Two formed body shells, front and rear, have to be tied to a robot's frame at 604 mm above the floor. One design should do for both; 100 a year.

Sizes are from the robot's upright centre line, alike ahead and behind except where noted.
- Frame bars: 2 mm steel, 30 mm high. The outer face is 192 mm out at the rear and 190.5 at the front. Both have 8.5 mm holes 35 mm to each side. The rear bar also has M4 threads 55 mm to each side.
- Shells: ABS, 2.8 mm thick, curved, with their inside about 214 mm out. The rear one has 9 mm holes in line with the M4 threads. The front one has none and must go on without tools.
- Seams elsewhere set how far out the front shell sits, so nothing here may fight them.

The front shell weighs about 2 kg, half of it carried here.

Since the front shell can't have screws, it hangs. Two pegs, 8 mm across, stand 11 mm out of the rib's inner side and drop into the bar's 8.5 mm holes. About 5 N on each is nothing for nylon. The front bar lies 1.5 mm short of the rib, so the pegs carry the weight and leave the depth to the seams.

At the rear the same pegs locate the shell, and two M4 screws draw the rib against the bar. Their heads sit at the bottom of 9 mm wells, on 4 mm of nylon, in line with the shell's holes.

A pad 136 mm wide, 26 mm high and 2.5 mm thick follows the shell's inside and gives the glue its area. A 2.5 mm web joins it to the wells and pegs.

The curved pad and deep wells suit powder printing in PA12, which needs no tool for a hundred pieces.

CAD program (CadQuery, mm):

```python
"""Hip rib."""

import math
import cadquery as cq

BOND = 0.1  # glue line between rib and shell
SHELL_DRAFT = 3  # formed shells, at their seams
LOWER_ROWS = [(295, 253, 250, 2.6), (426, 243, 239, 2.55), (542, 231, 226, 2.45), (657, 215, 208, 2.3), (766, 199, 190, 2.15), (915, 177, 165, 2.1)]
LOWER_WALL = 2.8


def sin(degrees):
    return math.sin(math.radians(degrees))


def cos(degrees):
    return math.cos(math.radians(degrees))


def steps(start, end, count):
    return [start + (end - start) * k / count for k in range(count + 1)]


def blend(rows, at):
    """The other columns of rows where the first is at, on curves that don't overshoot."""
    k = min(max(sum(row[0] <= at for row in rows) - 1, 0), len(rows) - 2)
    rates = [[(v - u) / (b[0] - a[0]) for u, v in zip(a, b)] for a, b in zip(rows, rows[1:])]
    slopes = [rates[0], *([2 * p * q / (p + q) if p * q > 0 else 0 for p, q in zip(a, b)] for a, b in zip(rates, rates[1:])), rates[-1]]
    h = rows[k + 1][0] - rows[k][0]
    t = (at - rows[k][0]) / h
    return [(1 + 2 * t) * (1 - t) ** 2 * a + t * (1 - t) ** 2 * h * p + t * t * (3 - 2 * t) * b + t * t * (t - 1) * h * q
            for a, b, p, q in zip(rows[k], rows[k + 1], slopes[k], slopes[k + 1])][1:]


def oval(turn, full):
    """A point of the unit outline of that fullness."""
    reach = (abs(cos(turn)) ** full + abs(sin(turn)) ** full) ** (-1 / full)
    return reach * cos(turn), reach * sin(turn)


def drafted(half, y, fade):
    """The half width of a shell that leaves its tool along y: it has draft at the seam, until its own curve gives enough."""
    return half - sin(SHELL_DRAFT) * fade * math.tanh(abs(y) / fade)


def outward(skin, turn, level):
    """The normal of a skin, which is a function of the turn round it and the level along it."""
    return (skin(turn + 0.1, level) - skin(turn - 0.1, level)).cross(skin(turn, level + 0.01) - skin(turn, level - 0.01)).normalized()


def hull(skin, levels, depth=0, count=48):
    """The solid inside a skin, or inside the surface that lies that deep under it."""
    rings = [[skin(turn, level) - outward(skin, turn, level) * depth for turn in steps(0, 360, count)[:-1]] for level in levels]
    for ring in (rings[0], rings[-1]):  # the two ends are flat
        middle = sum(ring, cq.Vector()) * (1 / count)
        normal = sum(((a - middle).cross(b - middle) for a, b in zip(ring, ring[1:] + ring[:1])), cq.Vector()).normalized()
        ring[:] = [p - normal * (p - middle).dot(normal) for p in ring]
    return cq.Solid.makeLoft([
        cq.Wire.assembleEdges([cq.Edge.makeSpline(ring, periodic=True, parameters=list(range(count + 1)))])
        for ring in rings
    ])


def pair(apart, y=0, x=0):
    return [(x - apart / 2, y), (x + apart / 2, y)]


def lower_skin(turn, z):
    half, deep, full = blend(LOWER_ROWS, z)
    x, y = oval(turn, full)
    return cq.Vector(drafted(half, deep * y, 30) * x, deep * y, z)


def lower_body(depth=0):
    return cq.Workplane(obj=hull(lower_skin, steps(298, 912, 8), depth))


CLEAR = {2: 2.4, 3: 3.4, 4: 4.5, 5: 5.5, 6: 6.6, 8: 9}  # clearance holes
LEAD_IN = 0.5
BAR_TAPS = pair(110)
BAR_HOLES = pair(70)
OUTRIGGER_FACE = 192
PEG = (8, 12)
HIP_RIB_Z = 604
FRONT = cq.Plane((0, -OUTRIGGER_FACE, HIP_RIB_Z), (1, 0, 0), (0, -1, 0))  # seen from ahead: y is the height
REACH = 300 - OUTRIGGER_FACE  # from the bar to beyond the shell

WELL_D = 9  # for the screws of the rear shells
RIB_WIDE, RIB_HIGH, PAD_T, BOSS_D = 136, 26, 2.5, 9

# A layer that lies against the inside of a shell.
pad = (
    cq.Workplane(FRONT)
    .rect(RIB_WIDE, RIB_HIGH)
    .extrude(REACH)
    .intersect(lower_body(LOWER_WALL + BOND))
    .cut(lower_body(LOWER_WALL + BOND + PAD_T))
)

# Ties a shell to a frame bar; it has wells for screws from outside, and pegs.
tie = (
    cq.Workplane(FRONT)
    .rect(2 * BAR_TAPS[1][0], 2.5)
    .extrude(REACH)
    .union(cq.Workplane(FRONT).pushPoints(BAR_TAPS).circle((WELL_D + 5) / 2).extrude(REACH))
    .union(cq.Workplane(FRONT).pushPoints(BAR_HOLES).circle((BOSS_D + 1) / 2).extrude(REACH))
    .intersect(lower_body(LOWER_WALL + BOND + 1))
    .union(pad)
    .union(cq.Workplane(FRONT).pushPoints(BAR_HOLES).circle(PEG[0] / 2).extrude(1 - PEG[1]))
    .faces(">Y")
    .edges()
    .chamfer(LEAD_IN)
    .cut(cq.Workplane(FRONT).workplane(offset=4).pushPoints(BAR_TAPS).circle(WELL_D / 2).extrude(REACH - 4))
    .cut(cq.Workplane(FRONT).pushPoints(BAR_TAPS).circle(CLEAR[4] / 2).extrude(4))
)

result = tie
```
